Four posts hold the roof of a small racing quadcopter 30 mm above its deck, which makes 8,000 posts a year. From the post's lower face, an M3 screw enters 5.5 mm from below, and another enters 6.5 mm from the upper face; a propeller tip passes 6.8 mm from the axis of the front posts. Allow 100 N of compression on each post for a landing upside down, and expect the posts to be gripped by hand during repairs at the track.

With a propeller tip 6.8 mm from the axis, the post has to be slim, yet it must hold an M3 thread. A diameter of 5 leaves 1 mm of wall outside the thread and 4.3 mm of air to the propeller. At the chamfered end faces, 100 N on π/4 x (4.4² - 3.6²) = 5 mm² is 20 MPa, which is light work for 6061-T6.

The post is turned from 5 mm drawn bar, so the outside needs no cutting. Each end is tapped 7.5 deep, 1 mm more than the longer screw reaches, over a 9 mm drilled hole. The middle stays solid. Both ends are alike, so it cannot be fitted the wrong way up. A rolled diamond knurl gives fingers a grip while the screws are tightened, and 0.3 mm chamfers take off the sharp rims.

CAD program (FreeCAD, mm):

```python
"""Standoff. M3 at both ends. The diamond knurl is rolled on the lathe and drawn as a plain round."""

import math
import FreeCAD as App
import Part
from FreeCAD import Vector

STANDOFF_D, STANDOFF_L, STANDOFF_CHAMFER, STANDOFF_TAP, STANDOFF_DRILL = 5, 30, 0.3, 7.5, 9
DRILL_POINT = 140


def point_depth(d):
    return d / 2 / math.tan(math.radians(DRILL_POINT / 2))


hole = Part.makeCone(1.8, 1.5, 0.3).multiFuse([
    Part.makeCylinder(1.5, STANDOFF_TAP - 0.3, Vector(0, 0, 0.3)),
    Part.makeCylinder(1.25, STANDOFF_DRILL - STANDOFF_TAP, Vector(0, 0, STANDOFF_TAP)),
    Part.makeCone(1.25, 0, point_depth(2.5), Vector(0, 0, STANDOFF_DRILL)),
])

standoff = Part.makeCylinder(STANDOFF_D / 2, STANDOFF_L)
rims = [e for e in standoff.Edges if isinstance(e.Curve, Part.Circle)]
standoff = standoff.makeChamfer(STANDOFF_CHAMFER, rims)
standoff = standoff.cut(hole)
standoff = standoff.cut(hole.mirror(Vector(0, 0, STANDOFF_L / 2), Vector(0, 0, 1)))

result = standoff
Part.show(result)
```
